A sonar window is bonded into the lower nose shell of an underwater vehicle, flush with the outside. It needs a backing inside the shell; this is the starboard half, which meets its counterpart on the centreline.

X runs aft from the vehicle's tip, heights from its axis. The shell is 5 mm thick, and its outside is half an ellipsoid, 520 mm long and 232.5 mm in radius, starting at x 40. The window's opening runs from x 128 to 495 and takes in everything lower than 78 mm below the axis, except at its corners, which are rounded to 26 mm in plan. M5 countersunk screws come through the shell: six at x 150 to 475, every 65 mm, 62 mm below the axis; two at x 112, 48° and 76° below horizontal; and four at x 513, at 23°, 42°, 61° and 80°. The nose floods, so only flow and handling load the window, and the sonar must see out through it. Twelve a year.

The backing has to lie close against a doubly curved shell, and only twelve are made a year. It is printed from PA12 powder, which gives the ellipsoid's curve without a mould.

The frame is a band 10 mm thick, shaped to the shell's inside. It covers x 98 to 527 and reaches up to 49 mm below the axis, so all twelve screws land in it. Its own opening runs from x 136 to 487, below 86 mm. That is 8 mm smaller than the shell's opening on each edge. The 8 mm left over is the ledge the window is bonded onto, and it sets the window flush, as shell and window are equally thick. At the upper aft corner, which is round in the shell but sharp in the frame, the ledge narrows to about 2.3 mm. Inside the ledge nothing stands before the sonar.

Each screw has a 6 mm hole right through the band for a melted-in M5 insert, because 10 mm of nylon holds an insert better than a cut thread. The half stops 0.25 mm short of the centreline, so the two halves can't jam.

CAD program (FreeCAD, mm):

```python
"""Starboard chin frame. It is screwed inside the shell, and the window is bonded onto its ledge."""

import math
import FreeCAD as App
import Part
from FreeCAD import Vector

R = 232.5
WALL = 5
SEAM = 0.25  # each side of a skin joint
NOSE_TIP, NOSE_END = 40, 560
BODY_START = 635
CHIN_ROW_Z, CHIN_ROW_X, CHIN_END_ROWS = -62, (150, 215, 280, 345, 410, 475), ((112, (-48, -76)), (513, (-23, -42, -61, -80)))  # station, angles
WINDOW_FRAME_T = 10
CHIN_FRAME = (98, 527, -49)
CHIN_OPENING = (136, 487, -86)


def sin(a):
    return math.sin(math.radians(a))


def cos(a):
    return math.cos(math.radians(a))


def radial(x, angle, r, lean=0):
    """A place on the hull: z points outward and leans aft by lean, x points aft."""
    turn = App.Placement(Vector(x, 0, 0), App.Rotation(Vector(1, 0, 0), angle - 90))
    return turn * App.Placement(Vector(0, 0, r), App.Rotation(Vector(0, 1, 0), lean))


def under(places, depth):
    return [p * App.Placement(Vector(0, 0, -depth), App.Rotation()) for p in places]


def nose_radius(x):
    return R * math.sqrt(1 - (max(NOSE_END - x, 0) / (NOSE_END - NOSE_TIP)) ** 2)


def on_nose(x, z):
    r = nose_radius(x)
    slope = (R / (NOSE_END - NOSE_TIP)) ** 2 * max(NOSE_END - x, 0) / r
    return radial(x, math.degrees(math.asin(z / r)), r, -math.degrees(math.atan(slope)))


def drilled(places, d, depth):
    tool = Part.makeCylinder(d / 2, depth + 3, Vector(0, 0, -depth))
    return [tool.transformed(p.toMatrix()) for p in places]


def for_inserts(places, m, length):
    return drilled(places, m + 1, length + 2)


def nose_curve(inset):
    a = NOSE_END - NOSE_TIP
    normals = [(t, Vector(-R * cos(t), a * sin(t), 0).normalize()) for t in range(0, 91, 5)]
    return [Vector(NOSE_END - a * cos(t) - inset * n.x, R * sin(t) - inset * n.y, 0) for t, n in normals]


def nose_body(inset, end=BODY_START - SEAM):
    """The nose, inset under its skin: an ellipse, laid out in arcs."""
    points = nose_curve(inset)
    edges = [Part.Arc(*points[k:k + 3]).toShape() for k in range(0, len(points) - 1, 2)]
    edges += Part.makePolygon([points[-1], Vector(end, R - inset, 0), Vector(end, 0, 0), points[0]]).Edges
    return Part.Face(Part.Wire(edges)).revolve(Vector(0, 0, 0), Vector(1, 0, 0), 360)


def window_screws(rows):
    """Those on the starboard side; rows of stations and angles."""
    return [on_nose(x, nose_radius(x) * sin(a)) for x, a in rows]


def chin_screws():
    return [*[on_nose(x, CHIN_ROW_Z) for x in CHIN_ROW_X], *window_screws([(x, a) for x, row in CHIN_END_ROWS for a in row])]


def nose_lining():
    return nose_body(WALL).cut(nose_body(WALL + WINDOW_FRAME_T, BODY_START + 10))


def beyond(start, end, level):
    """The room between two stations that lies below that height."""
    return Part.makeBox(end - start, 2 * R, R, Vector(start, -R, level - R))


starboard = Part.makeBox(BODY_START, 2 * R, 4 * R, Vector(0, SEAM, -2 * R))

frame = nose_lining().common(beyond(*CHIN_FRAME))
frame = frame.cut(beyond(*CHIN_OPENING))
frame = frame.common(starboard)
frame = frame.cut(for_inserts(under(chin_screws(), WALL), 5, WINDOW_FRAME_T))

result = frame
Part.show(result)
```
